In the base of a 2 t workshop crane, one member ties two leg channels together and carries the foot of the post. From its middle, the channels' inner faces stand 206 mm to each side on the member's centreline, and each spreads outward by 10 degrees toward the front. They are 82 mm high. The post's foot plate, 86 x 204 mm, sits on top, level with the channels' upper edges, and is held by two vertical M16 bolts at 80 mm to each side. The 70 mm wide post presses down at the middle with up to 59 kN. We build 2,400 cranes a year, one member in each.

Taken as a beam resting on the two channels, the member bends with 29.5 kN x 0.189 m = 5.6 kNm. I choose 70 x 70 x 8 square tube in S355: its modulus is about 33 cm³, so the stress is near 166 MPa. A 5 mm wall would see about 225.

Both ends are mitred by 10 degrees to follow the splayed channels, which keeps the weld gap small. At 70 mm high the tube fits within the channels' 82 mm.

The bolts would crush a hollow tube when tightened. The holes at 80 mm to each side are therefore 24.1 mm, through top and bottom, to take welded sleeves. At those holes the moment has dropped to 3.7 kNm, and the weakened section sees about 160 MPa. The tube is sawn, drilled in a jig, welded in and powder-coated.

The model, in FreeCAD:

```python
"""Crossmember."""

from math import cos, radians, tan

import FreeCAD as App
import Part
from FreeCAD import Vector

FRAME_TUBE = (70, 70, 5, 8)
MEMBER_TUBE = (70, 70, 8, 12)
HALF = FRAME_TUBE[0] / 2
PLATE = 8
SLEEVE_HOLE = 24.1
RAIL_Y = 185
SPLAY = 10
POST_X = -368
MEMBER_HALF = RAIL_Y - POST_X * tan(radians(SPLAY)) - (HALF + PLATE) / cos(radians(SPLAY))
FOOT_BOLT_Y = 80

w, h, wall, r = MEMBER_TUBE
length = 2 * (MEMBER_HALF + w)


def rounded_bar(width, height, radius):
    bar = Part.makeBox(length, width, height, Vector(-length / 2, -width / 2, -height / 2))
    edges = [e for e in bar.Edges if e.BoundBox.XLength > length / 2]
    return bar.makeFillet(radius, edges)


# Box tube along x
bore = rounded_bar(w - 2 * wall, h - 2 * wall, r - wall)
tube = rounded_bar(w, h, r).cut(bore)

# Mitred ends
mitre = w * tan(radians(SPLAY))
outline = Part.makePolygon([
    Vector(-MEMBER_HALF + mitre, -w, -h),
    Vector(MEMBER_HALF - mitre, -w, -h),
    Vector(MEMBER_HALF + mitre, w, -h),
    Vector(-MEMBER_HALF - mitre, w, -h),
    Vector(-MEMBER_HALF + mitre, -w, -h),
])
envelope = Part.Face(outline).extrude(Vector(0, 0, 2 * h))

# Sleeve holes through the top and bottom walls
sleeves = [
    Part.makeCylinder(SLEEVE_HOLE / 2, 2 * h, Vector(x, 0, -h))
    for x in (-FOOT_BOLT_Y, FOOT_BOLT_Y)
]

result = tube.common(envelope).cut(sleeves)
Part.show(result)
```
